The part is the backbone of a rover's hull: it keeps the battery in place sideways and holds up the middle of the deck. Origin: middle of the floor's top; x across, y along, z up.

- Deck underside: z 142. It presses down with up to 300 N near y 240.
- Battery: 190 wide, 240 long, centred. Its strap's M5 screws enter the floor at x ±18, y ±135.
- Four motors, 57 mm across, lie along x at y ±190, z 70, and reach from the sides to x ±12. They must lift straight out.
- End posts at x ±97.5 have upright grooves 2.5 wide, open from y ±285 to ±291, z 25 to 115.
- Cross rails fill y ±283 to ±308, below z 25 and above z 115.
- Leads cross from the middle to the sides at z 110 to 130 (y ±15 to ±110) and z 40 to 105 (y ±234 to ±265).
- Ten a year, inside a sealed hull.

Battery, deck and end grooves all ask for two upright walls at x ±97.5, joined by a floor. One 2 mm sheet of 5052 aluminium, laser cut and bent twice, gives that without joints. The walls stand 193 mm apart inside, 1.5 mm clear of the battery on each side, and rise 142 mm to touch the deck.

The main body is 564 mm long and stops 1 mm short of the rails. Between the rails, tongues run on to y ±290.75, into the grooves.

Each motor gets a notch 72 mm wide, open at the top, whose bottom lies 10.5 mm under the motor. Rounded windows pass the leads. The leads run as little as 2 mm from their edges: on rough ground, bare edges could chafe them through to live copper. So each window gets push-on nylon edging, slotted to follow the corners, at most 1 mm thick all round and 5 mm deep, before battery and leads go in. It clears the leads by 1 mm, and by 0.5 mm the battery, whose top is level with the long windows' lower edge.

The weakest place is beside the rear window, where columns 6 and 21 mm wide carry the deck over 72 mm. The load at y 240 falls mostly on the narrow one: about 150 x 40 / 51 = 118 N of a wall's 150 N. Alone it buckles at about π² x 70,000 x 4 / 72² = 0.53 kN, over four times that. The floor has two large cut-outs beyond the battery, and holes for the strap's screws.

CAD program (FreeCAD, mm):

```python
"""Centre channel. The backbone and battery tray; its walls carry the middle of the deck, and the motors lift out of their notches"""

import FreeCAD as App
import Part
from FreeCAD import Vector

SHEET, PLATE, BEND_R = 2, 3, 2
CLEAR = {3: 3.4, 4: 4.5, 5: 5.5, 6: 6.6, 8: 9}  # ISO 273 medium
WHEELBASE = 380
TYRE_D = 330
AXLE_Z = TYRE_D / 2
FRAME_W, FRAME_H, FRAME_T = 480, 140, 16
FRAME_L = 616
FRAME_IN = FRAME_W / 2 - FRAME_T
FLOOR_TOP, FRAME_TOP = AXLE_Z - FRAME_H / 2, AXLE_Z + FRAME_H / 2
GASKET_GAP = 2
DECK_UNDER = FRAME_TOP + GASKET_GAP
RAIL = 25
PANEL_Y = 304
PANEL_IN = PANEL_Y - PLATE
CHANNEL_X = 97.5
CHANNEL_POST = (32, 16)
GROOVE_DEPTH = 6
PLAY = 0.25
WINDOWS, MOTOR_NOTCH, MOTOR_NOTCH_Z = ((12, 116, 199, 228), (232, 270, 132, 204)), 72, 126  # cable windows: from, to, bottom, top; their edges get push-on nylon edging, not drawn
STRAP_SCREWS = (36, 270)
SIDES = (-1, 1)


def grid(spacing, at=(0, 0)):
    """The corners of a screw pattern; two spots if one spacing is 0."""
    return sorted({(at[0] + i * spacing[0] / 2, at[1] + j * spacing[1] / 2) for i in SIDES for j in SIDES})


def holes(spots, d, top, depth):
    """Holes that go down from a height."""
    return [Part.makeCylinder(d / 2, depth, Vector(x, y, top - depth)) for x, y in spots]


def block(x0, x1, y0, y1, z0, z1):
    return Part.makeBox(x1 - x0, y1 - y0, z1 - z0, Vector(x0, y0, z0))


def rounded(size, centre, axis, radius):
    """A block around its centre, with the edges along one axis rounded."""
    x, y, z = size
    box = Part.makeBox(x, y, z, centre - Vector(x / 2, y / 2, z / 2))
    edges = [e for e in box.Edges if abs(e.tangentAt(e.FirstParameter).dot(axis)) > 0.99]
    return box.makeFillet(radius, edges)


def trough(x, y, z0, z1, radius):
    """A block with its two long bottom edges rounded."""
    box = block(-x, x, -y, y, z0, z1)
    edges = [e for e in box.Edges if e.BoundBox.ZMax < z0 + 0.01 and e.BoundBox.YLength > 1]
    return box.makeFillet(radius, edges)


half, height = PANEL_IN - CHANNEL_POST[1] + GROOVE_DEPTH - PLAY, DECK_UNDER - FLOOR_TOP
body = FRAME_L / 2 - RAIL - 1

# The bent sheet
channel = trough(CHANNEL_X + SHEET / 2, body, 0, height, BEND_R + SHEET)
channel = channel.cut(trough(CHANNEL_X - SHEET / 2, body, SHEET, height, BEND_R))

# The wall ends that reach into the post grooves
tongues = [block(s * CHANNEL_X - SHEET / 2, s * CHANNEL_X + SHEET / 2, -half, half, RAIL + 1, FRAME_H - RAIL - 1) for s in SIDES]
channel = channel.fuse(tongues).removeSplitter()

# Windows, motor notches, floor openings and strap screws
X, Z = Vector(1, 0, 0), Vector(0, 0, 1)
cuts = []
for s in SIDES:
    for a, b, low, high in WINDOWS:
        cuts.append(rounded((2 * FRAME_IN, b - a, high - low), Vector(0, s * (a + b) / 2, (low + high) / 2 - FLOOR_TOP), X, 6))
    cuts.append(rounded((2 * FRAME_IN, MOTOR_NOTCH, FRAME_H), Vector(0, s * WHEELBASE / 2, MOTOR_NOTCH_Z - FLOOR_TOP + FRAME_H / 2), X, 8))
    cuts.append(rounded((150, 110, SHEET), Vector(0, s * 210, SHEET / 2), Z, 12))
cuts += holes(grid(STRAP_SCREWS), CLEAR[5], SHEET, SHEET)
for tool in cuts:
    channel = channel.cut(tool)

result = channel.removeSplitter()
Part.show(result)
```
